A firefighting robot cools itself with a small spray, fed from its stainless main water pipe of 88.9 mm outside diameter and 3 mm wall. Needed is the branch that leads water sideways from a 21 mm hole in that pipe to a valve. The valve's G1/2 port faces the pipe, 114 mm from the pipe's axis, with 13 mm of thread and a 14 mm way behind it. The branch alone carries the valve and the riser on it, about 1 kg, centred 140 mm from the pipe's axis and, as the riser stands upright, 110 mm above the branch's, through driving shocks of 5 g. It holds 12 bar and passes 0.35 L/s. Sixty a year are wanted.

The pipe is stainless, so I make the branch of 304 as well and weld it in. I turn it from 22 mm round bar and drill it through: the smallest common stainless hollow bar, 32 x 16 mm, has too wide a bore.

The plain part is 20.8 mm in diameter, which slips into the 21 mm hole. It starts 40 mm from the pipe's axis, so its end stands about 1.5 mm inside the pipe's wall and the weld has metal behind it. The stub is 86 mm long. That brings its 14 mm of G1/2 thread 12 mm into the port, 1 mm short of the bottom.

The 14 mm bore matches the valve's way and carries 0.35 L/s at 2.3 m/s. A relief of 18 mm diameter lets the thread run out, and it is the thinnest section. The load's centre is 96 mm out from the weld and 110 mm above it, so the longest lever is 146 mm. Even if the full weld moment acted at the relief, 1 kg × 5 g × 146 mm = 7.2 N m would give only 20 MPa.

The model, in CadQuery:

```python
"""Spray stub. z runs outward to the valve from the end inside the pipe, which lies 40 mm from the pipe's axis."""

import cadquery as cq

SPRAY_AT = (-140, 6)

G12 = (20.955, 1.814)  # G1/2: diameter and pitch
VALVE_PORT = 26
STUB_LONG = -SPRAY_AT[0] - VALVE_PORT + 12 - 40

stub = (
    cq.Workplane("XZ")
    .polyline([
        (7, 0),
        (10.4, 0),
        (10.4, STUB_LONG - 18),
        (9, STUB_LONG - 18),
        (9, STUB_LONG - 14),
        (G12[0] / 2, STUB_LONG - 14),
        (G12[0] / 2, STUB_LONG - 1),
        (G12[0] / 2 - 1, STUB_LONG),
        (7, STUB_LONG),
    ])
    .close()
    .revolve(360, (0, 0), (0, 1))
)

result = stub
```
